To start a gauge discharge in very thin gas, something must release the first electrons. This part does it by making a strong electric field close to two earthed plates.

- It lies on a live ring's flat, 5.3 mm wide and 6 mm long towards the plates, under a stem with a 5 mm foot and a 1.94 mm tenon.
- The plates stand about 5.7 mm to each side of the tenon's axis.
- Gap to each plate: 0.8 to 1.2 mm, equal on both sides.
- The supply gives 3.3 kV DC, limited in current.
- The electrons are needed inside the ring, below the flat.
- High vacuum, no loose particles.
- Needed: 2,000 a year, one per gauge.

A strong field needs a sharp end, and thin foil has one without grinding. The strip is 0.1 mm stainless, laser cut and bent, and it welds readily to the ring.

Each end reaches 4.74 mm from the tenon, about 1 mm short of its plate. The mean field there is 3.3 kV/mm, and higher at the tip, which tapers from 2 mm to 0.4 mm wide.

The middle is an eye, 4.5 mm across, with a 2.0 mm hole. The tenon centres it, so the two gaps come out equal, and the eye stays under the 5 mm foot. The bends lie 3.15 mm from the centre, just past the ring's edge at 3 mm, so the foil lies flat on its seat. They turn the ends down by 20 degrees, towards the inside of the ring, which lowers the tips by about 0.6 mm.

The part in CadQuery (millimetres):

```python
"""Ignition strip. Foil whose pointed ends, bent toward the ring's axis, strike the discharge. The stem's tenon centres its eye."""

from math import cos, radians, sin, sqrt, tan
import cadquery as cq

CHAMBER_L = 28
CHAMBER_W = 14.5
CHAMBER_R = 6.25
RING_D = 24
RING_WALL = 1
TENON_HOLE = 2
STRIP_T, STRIP_W, STRIP_EYE, STRIP_TIP, STRIP_POINT = 0.1, 2, 4.5, 0.4, 1.4
STRIP_FLAT, STRIP_ANGLE, STRIP_R, IGNITION_GAP = 6.3, 20, 0.5, 1
CATHODE_T = 0.6
ARM_W = RING_D - 2 * RING_WALL
ARM_IN_CORNER = CHAMBER_R - (CHAMBER_L - ARM_W) / 2
ARM_SEAT = CHAMBER_W / 2 - CHAMBER_R + sqrt(CHAMBER_R**2 - ARM_IN_CORNER**2)
STRIP_REACH = ARM_SEAT - CATHODE_T - IGNITION_GAP

knee = STRIP_FLAT / 2
drop = (STRIP_REACH - knee) * tan(radians(STRIP_ANGLE))
taper_y = STRIP_REACH - STRIP_POINT * cos(radians(STRIP_ANGLE))

# Underside of the foil, square to each leg
under_knee = knee - STRIP_T * tan(radians(STRIP_ANGLE / 2))
under_reach = STRIP_REACH - STRIP_T * sin(radians(STRIP_ANGLE))
under_drop = drop + STRIP_T * cos(radians(STRIP_ANGLE))

foil = (
    cq.Workplane("YZ")
    .polyline([
        (-STRIP_REACH, -drop), (-knee, 0), (knee, 0), (STRIP_REACH, -drop),
        (under_reach, -under_drop), (under_knee, -STRIP_T),
        (-under_knee, -STRIP_T), (-under_reach, -under_drop),
    ])
    .close()
    .extrude(STRIP_EYE, both=True)
)
# Bends: inside, then outside
foil = (
    foil.edges("|X")
    .edges(cq.selectors.BoxSelector((-STRIP_EYE, -knee, -1.5 * STRIP_T), (STRIP_EYE, knee, -0.5 * STRIP_T)))
    .fillet(STRIP_R)
)
foil = foil.edges("|X and >Z").fillet(STRIP_R + STRIP_T)

quarter = [(STRIP_EYE / 2, STRIP_W / 2), (STRIP_W / 2, STRIP_EYE / 2),
           (STRIP_W / 2, taper_y), (STRIP_TIP / 2, STRIP_REACH)]
half = quarter + [(-x, y) for x, y in reversed(quarter)]
outline = (
    cq.Workplane("XY")
    .polyline(half + [(-x, -y) for x, y in half])
    .close()
    .circle(TENON_HOLE / 2)
    .extrude(STRIP_REACH, both=True)
)

result = foil.intersect(outline)
```
